Each of the four motors in a toy drone drives its rotor through one pair of spur gears. This is the small gear on the motor; 800,000 are needed a year.

What it meets, with heights from the motor's top face:
- Motor shaft: 1.0 mm diameter, knurled, 2.1 mm long.
- Mating wheel: acetal, 36 teeth, module 0.3, 20° pressure angle, profile shift -0.3, with its teeth between 0.4 and 1.9 mm.
- Centre distance 6.75 mm, reduction 4:1.
- A roof at 2.5 mm.

It carries 1.2 mN·m at 33,000 rpm, and up to 2.2 mN·m for moments. The gears run without grease, in room air and some dust. There is no space for a set screw or a key.

The ratio and the centres leave 9 teeth of module 0.3. So few teeth would be badly undercut, so the profile is shifted outward by 0.3, which thickens their roots. The wheel's opposite shift keeps the centres at 6.75 mm.

At 2.2 mN·m and a pitch radius of 1.35 mm the teeth carry 1.6 N, which a plastic gear can take. PA6 is chosen because it runs dry against acetal with less wear than acetal on itself. At 800,000 a year the teeth are moulded, not cut.

The gear is 1.9 mm long. Set 0.2 mm above the motor's face, it overlaps the wheel by 0.2 mm at each end, so small errors in height cost no tooth width. The bore is 0.96 mm, a press fit of 0.04 mm on the knurled shaft, and about 0.6 mm of material is left between bore and tooth roots.

CAD program (CadQuery, mm):

```python
"""Pinion. z = 0 is its lower end, 0.2 mm above the motor's top face."""

import math
import cadquery as cq

MODULE = 0.3
PINION_TEETH = 9
SHIFT = 0.3
BACKLASH = 0.04
MOTOR_SHAFT_D = 1
PINION_FACE = 1.9
PRESS = 0.04  # interference of the bore on the motor shaft, in diameter


def teeth(count, shift):
    """An involute outline with 20 degrees of pressure angle and a tooth on +x."""
    pitch, pressure = MODULE * count / 2, math.radians(20)
    base, tip, root = pitch * math.cos(pressure), pitch + MODULE * (1 + shift) - 0.02, pitch - MODULE * (1.25 - shift)

    def involute(r):
        a = math.acos(min(base / r, 1))
        return math.tan(a) - a

    def half(r):
        thickness = MODULE * (math.pi / 2 + 2 * shift * math.tan(pressure)) - BACKLASH
        return thickness / (2 * pitch) + involute(pitch) - involute(r)

    def at(r, angle):
        return (r * math.cos(angle), r * math.sin(angle))

    start = max(base, root)
    flank = (start + tip) / 2
    outline = cq.Workplane("XY").moveTo(*at(start, -half(start)))
    for k in range(count):
        middle = 2 * math.pi * k / count
        following = 2 * math.pi * (k + 1) / count
        outline = (
            outline.threePointArc(at(flank, middle - half(flank)), at(tip, middle - half(tip)))
            .lineTo(*at(tip, middle + half(tip)))
            .threePointArc(at(flank, middle + half(flank)), at(start, middle + half(start)))
        )
        if root < base:
            outline = outline.lineTo(*at(root, middle + half(root))).lineTo(*at(root, following - half(root)))
        outline = outline.lineTo(*at(start, following - half(start)))
    return outline.close()


def make_pinion():
    return (
        teeth(PINION_TEETH, SHIFT)
        .extrude(PINION_FACE)
        .faces(">Z")
        .workplane(origin=(0, 0, 0))
        .hole(MOTOR_SHAFT_D - PRESS)
    )


result = make_pinion()
```
